Design a one-way flap for the drain grids in the side walls of a flooded pool robot. When the robot is lifted, water must run out freely. When the pumps run, about 6 kPa of suction inside must not draw unfiltered water in.

Take the wall's outer face as zero and the middle of the grid's lower edge as origin. The wall is 4 thick.
- The grid has six upright slots, each 6 × 60, at 9 pitch.
- Three round holes of 4 pass through the wall at height 70, at -22, 0 and 22.

Once the robot is built, only the outside can be reached. Chlorinated water, years of bending, 18,000 pieces a year. A fitter should be able to replace one by hand.

Suction can do the sealing if the flap lies outside and is soft, so it is a plain sheet hung from its top edge. Silicone stays supple in pool water. Pressing it in a mould forms the sheet and its fixings in one piece, which die-cutting could not.

- **Sheet:** 62 × 79 and 2 thick. It laps the 51 wide grid by 5.5 at each side and by 4 below.
- **Support:** it spans only 6 mm between bars. 6 kPa over the 51 × 60 grid is 18 N, which the bars carry.
- **Fixing:** three 4 mm plugs reach through the wall. Each has a barb 5.2 across behind the 4 mm wall and a tapered nose, so it is pushed in from outside and can be pulled out again.

All three plugs stand in one row above the slots, which leaves the rest free to swing outward. The lower corners are rounded with the rest, by 4.

The model, in FreeCAD:

```python
"""Drain flap. It lies on the outside of the wall, z = 0, where suction holds it shut, and hangs on three plugs that are pushed through"""

import FreeCAD as App
import Part
from FreeCAD import Vector

WALL = 4.0
DRAIN_FLAP, DRAIN_FLAP_SIZE, DRAIN_LAP = 2, (62, 79), 4
DRAIN_PLUGS, DRAIN_PLUG_D = [(x, 70) for x in (-22, 0, 22)], 4

r, (wide, high) = DRAIN_PLUG_D / 2, DRAIN_FLAP_SIZE
flap = Part.makeBox(wide, high, DRAIN_FLAP, Vector(-wide / 2, -DRAIN_LAP, 0))
flap = flap.makeFillet(4, [e for e in flap.Edges if e.BoundBox.ZLength > DRAIN_FLAP / 2])

plugs = []
for x, y in DRAIN_PLUGS:
    plugs += [
        Part.makeCylinder(r, WALL, Vector(x, y, -WALL)),
        Part.makeCylinder(r + 0.6, 0.6, Vector(x, y, -WALL - 0.6)),
        Part.makeCone(r - 0.8, r + 0.6, 3.4, Vector(x, y, -WALL - 4)),
    ]

result = flap.multiFuse(plugs).removeSplitter()
Part.show(result)
```
